- Closes a quadcopter's body and arms from above.
- Datum: body centre in the seam plane; y forward, z up. On each 45° arm, s runs outward, t across.
- Lower half: same outline, 54.6 mm across the waist, pods of 12.3 mm radius at (±57, ±57). Its lip stands 0.8 mm high, 0.75 mm inside the skin. Screws 1.4 mm rise 3.6 mm past the seam at s 68.4, t 0 and s 37.6, t ±6.4.
- Motor bells, 18.2 mm across, spin on the pod axes up to z 11.5.
- Blades sweep 51.3 mm round each motor, down to z 13.7.
- Battery, 28 mm wide, slides in from the rear; top at z 9.2. Its springy latch is 20 mm wide, up to z 11.7, with barbs to z 12.6 facing rearward at y −21.7. A fingertip must reach the latch's 10.6 mm ridge at the rear.
- Boards inside lose 3 W; only rotor wash cools them.
- Yearly need: 200,000.

The battery's latch sets the height: the crown rises to 16.4 mm at the centre, outside the blades' sweep, and falls toward the arms to pass under it.

ABS, injection moulded with 1.4 mm walls, suits the snap of the latch and the tapping screws. All openings lie along the pull or at the seam, so the mould needs no slides.

Round each bell the opening leaves 1.1 mm, so the rotor can't rub. Three slots of 1.6 x 9 mm in the back of each arm face the rotor wash and let it in.

Inside, two rails guide the battery's top. A solid catch at the rear stops 0.3 mm behind the barbs. A walled notch 12.6 mm wide lets a fingertip onto the ridge. Along the seam a rebate takes the lip with 0.1 mm of play, and twelve 3.3 mm bosses with 1.1 mm pilots take the screws.

The part in build123d (millimetres):

```python
"""Upper shell, upside down: y is forward, but z points down from the seam, so the crown lies at z -16.4."""

import functools
import math
from build123d import *

MOTOR_SQUARE = 114
ARM = MOTOR_SQUARE / math.sqrt(2)
ARM_ANGLES = (45, 135, 225, 315)
SHELL_WALL = 1.4
DRAFT = 1
WAIST = 27.3  # half the body's width between two arms
POD_R = 12.3
NECK_T, NECK_R = 6.4, 5  # half the arm's least width, and the blend into the pod
NECK_S = ARM - math.sqrt((POD_R + NECK_R) ** 2 - (NECK_T + NECK_R) ** 2)
FLANK_PULL = (13, 20)  # how far the arm's flank keeps its heading at the waist and at the neck
BELLY = ((0, 14.8, 0.88, 0.8), (12, 14.8, 0.86, 0.76), (24, 14, 0.74, 0.66), (36, 11.8, 0.64, 0.6), (46, 9.5, 0.62, 0.58), (56, 7.5, 0.62, 0.58), (NECK_S, 6.5, 0.62, 0.58), (ARM, 8.5, 0.6, 0.55))
BACK = ((0, 16.4, 0.94, 0.9), (12, 15.8, 0.92, 0.89), (25, 13, 0.84, 0.8), (36, 9.6, 0.7, 0.66), (46, 7.5, 0.66, 0.62), (56, 6.1, 0.66, 0.62), (NECK_S, 5.5, 0.68, 0.64), (ARM, 6.2, 0.85, 0.8))
LIP_IN, LIP_H, LIP_PLAY = 0.75, 0.8, 0.1  # the lower shell's lip, in a rebate of the upper
LEAD_RIB_S = 50
AIR_SLOT_W, AIR_SLOT_PITCH, AIR_SLOT_R = 1.6, 3, 0.7
INLETS, INLET_S = 3, (39.5, 48.5)  # on each arm, between the screw bosses and the cross rib
PILOT_D = 1.1
BOSS_D = 3.3
LONG_SCREW = 5
SHELL_SCREWS = ((68.4, 0), (37.6, 6.4), (37.6, -6.4))  # s, t
BELL_D = 18.2
BELL_GAP = 1.1
PACK_W = 28
PACK_TOP = 3.2
PACK_H = 12.4
PACK_PLAY = 0.25
PACK_BACK = PACK_TOP - PACK_H
TRAY_Z, BAY_X = PACK_TOP + PACK_PLAY, PACK_W / 2 + PACK_PLAY
LATCH_W = 20
LATCH_DROP = 2.5
LATCH_Z = PACK_BACK - LATCH_DROP
CATCH_Z = LATCH_Z - PACK_PLAY
LATCH_BARB_Y = -21.7
THUMB_W = 12.6
THUMB_Y = -14
PACK_RAIL_X = 11.6


def lean(height, degrees=DRAFT):
    return abs(height) * math.tan(math.radians(degrees))


def pin(d, tip, root, degrees=DRAFT):
    """A boss or core pin along z: d across at its tip, wider by the draft at its root."""
    return Solid.make_cone(d / 2, d / 2 + lean(root - tip, degrees), abs(root - tip), Plane((0, 0, tip), (1, 0, 0), (0, 0, root - tip)))


def block(x, y, tip, root, r=0.0, degrees=DRAFT):
    """A rib, pad or pocket along z: x and y are its extents at its tip; it widens by the draft toward its root."""
    with BuildPart() as part:
        for z, more in ((tip, 0), (root, lean(root - tip, degrees))):
            with BuildSketch(Plane.XY.offset(z)), Locations((sum(x) / 2, sum(y) / 2)):
                sizes = (abs(x[1] - x[0]) + 2 * more, abs(y[1] - y[0]) + 2 * more)
                RectangleRounded(*sizes, r + more) if r else Rectangle(*sizes)
        loft(ruled=True)
    return part.part


def span(width, middle=0.0):
    return middle - width / 2, middle + width / 2


def both(x, y):
    return (x, y), (-x, y)


def on_arms(*places):
    return [Rot(0, 0, angle) * Pos(*place) for angle in ARM_ANGLES for place in places]


def read(rows, s):
    """The row at s, on a curve through the rows that is level at both ends and never overshoots."""
    rates = [[(v - u) / (b[0] - a[0]) for u, v in zip(a, b)] for a, b in zip(rows, rows[1:])]
    slopes = [[0] * 4, *([2 * p * q / (p + q) if p * q > 0 else 0 for p, q in zip(a, b)] for a, b in zip(rates, rates[1:])), [0] * 4]
    k = min(sum(s >= row[0] for row in rows), len(rows) - 1) - 1
    step = rows[k + 1][0] - rows[k][0]
    f = (s - rows[k][0]) / step
    return [(1 + 2 * f) * (1 - f) ** 2 * a + f * (1 - f) ** 2 * step * p + f * f * (3 - 2 * f) * b + f * f * (f - 1) * step * q for a, b, p, q in zip(rows[k], rows[k + 1], slopes[k], slopes[k + 1])][1:]


def stations():
    """One flank of an arm, from waist to neck and from neck to pod: a point of the outline, its outward normal, and the s of the crest that it rises to."""
    heading = Vector(1, -1).normalized()
    waist, neck = Vector(1, 1).normalized() * WAIST, Vector(NECK_S, NECK_T)
    edge = Edge.make_bezier(waist, waist + heading * FLANK_PULL[0], neck - Vector(FLANK_PULL[1], 0), neck)
    flank, blend = [], []
    for f in (k / 20 for k in range(21)):
        point, way = edge @ f, edge % f
        start = min(f / 0.3, 1)
        flank.append((point, Vector(-way.Y, way.X), (point.X + point.Y * way.Y / way.X) * (0.06 + 0.94 * start * (2 - start))))
    sweep = math.atan2(ARM - NECK_S, NECK_T + NECK_R)
    for f in (k / 8 for k in range(9)):
        normal = Vector(-math.sin(sweep * f), math.cos(sweep * f))
        blend.append((Vector(NECK_S, NECK_T + NECK_R) - normal * NECK_R, normal, NECK_S + (ARM - NECK_S) * (0.1 * f + 0.9 * math.sin(f * math.pi / 2))))
    return flank, blend


@functools.cache
def hull(crest, side, inset=0.0, past=0.0):
    """Body, arms and pods on one side of the seam (1: the belly), lofted through sections from crest to outline; inset lies inside the skin and runs past the seam."""
    def section(point, normal, s):
        height, across, upward = read(crest, s)
        top, rim = Vector(s, 0, side * (height - inset)), point - normal * inset
        reach = Vector(rim.X - s, rim.Y)
        shoulder = rim - reach.normalized() * lean(upward * height, 1.5) + Vector(0, 0, upward * top.Z)
        return Wire([Edge.make_bezier(top, top + reach * across, shoulder, rim - Vector(0, 0, side * past))])

    flank, blend = ([section(*station) for station in run] for run in stations())
    half = [*Shell.make_loft(flank).faces(), *Shell.make_loft(blend).faces()]
    turn = 2 * math.degrees(math.atan2(NECK_T + NECK_R, NECK_S - ARM))
    pod = Face.revolve(blend[-1].edge(), turn, Axis((ARM, 0, 0), (0, 0, -1)))
    faces = [face.rotate(Axis.Z, angle) for angle in ARM_ANGLES for face in (*half, *(f.mirror(Plane.XZ) for f in half), pod)]
    rim = [e for e in Shell(faces).edges() if all(abs((e @ f).Z + side * past) < 1e-4 for f in (0, 0.5, 1))]
    return Solid(Shell([*faces, Face(Wire(rim))])).fix()


def rim_face(inset):
    """The outline of the seam, inset from the skin."""
    return hull(BELLY, 1, inset).faces().sort_by(Axis.Z)[0]


def bay_mouth():
    """The battery's way in through the rear of both shells, with draft from the seam. Its step for the latch keys the pack: upside down, it stops 20 mm short."""
    with BuildPart() as mouth:
        with BuildSketch(Plane.XZ.offset(20)):
            back, latch = PACK_BACK - PACK_PLAY, LATCH_W / 2 + PACK_PLAY + 0.1
            half = ((latch, CATCH_Z), (latch + 0.05, back), (BAY_X, back), (BAY_X + 0.15, 0), (BAY_X, TRAY_Z))
            Polygon(*half, *((-x, z) for x, z in reversed(half)), align=None)
        extrude(amount=16, dir=(0, -1, 0))
    return mouth.part


def motor_openings():
    with BuildPart() as openings:
        with Locations(on_arms((ARM, 0))):
            add(pin(BELL_D + 2 * BELL_GAP, -1, -9))
    return openings.part


def thumb_notch(more=0.0):
    """Lets a fingertip onto the battery's latch, in front of its ridge"""
    return block(span(THUMB_W + 2 * more), (-WAIST - 8, THUMB_Y + more), CATCH_Z, -20, 5 + more)


def air_inlets():
    """Slots along the back of each arm, under the blades"""
    with BuildPart() as arm, GridLocations(0, AIR_SLOT_PITCH, 1, INLETS):
        add(block(INLET_S, span(AIR_SLOT_W), -11, -3, AIR_SLOT_R))
    return [place * slot for place in on_arms((0, 0)) for slot in arm.solids()]


bay_z = PACK_BACK - PACK_PLAY
with BuildPart() as room:
    add(hull(BACK, -1, SHELL_WALL, 1.5))
    with Locations(on_arms(*SHELL_SCREWS)):
        add(pin(BOSS_D, 0, -13), mode=Mode.SUBTRACT)
    with Locations(on_arms(*[(s, t + math.copysign(2.6, t)) for s, t in SHELL_SCREWS if t])):
        add(block(span(1), span(3.4), -1.4, -13), mode=Mode.SUBTRACT)
    with Locations(on_arms((LEAD_RIB_S, 0))):
        add(block(span(1), span(20), -3.4, -12), mode=Mode.SUBTRACT)
    with Locations(*both(PACK_RAIL_X, 0)):
        add(block(span(1.2), span(2 * WAIST + 4), bay_z, -17), mode=Mode.SUBTRACT)  # rails for the pack's back
    add(block(span(2 * PACK_RAIL_X), (-WAIST - 2, LATCH_BARB_Y - 0.3), CATCH_Z, -17), mode=Mode.SUBTRACT)  # catch for the latch
    add(thumb_notch(1.1), mode=Mode.SUBTRACT)  # wall round the thumb's notch
with BuildPart() as shell:
    add(hull(BACK, -1))
    add(room.part, mode=Mode.SUBTRACT)
    with BuildPart(mode=Mode.SUBTRACT):  # rebate for the lip
        extrude(Pos(0, 0, 1) * rim_face(LIP_IN - LIP_PLAY), 1 + LIP_H + 0.2, dir=(0, 0, -1))
        with Locations(on_arms(*SHELL_SCREWS)):
            add(pin(BOSS_D + 0.4, 2, -2), mode=Mode.SUBTRACT)
    add([bay_mouth(), thumb_notch(), motor_openings(), *air_inlets()], mode=Mode.SUBTRACT)
    with Locations(on_arms(*SHELL_SCREWS)):
        add(pin(PILOT_D, SHELL_WALL - LONG_SCREW - 0.6, 1, 0.5), mode=Mode.SUBTRACT)

result = shell.part
```
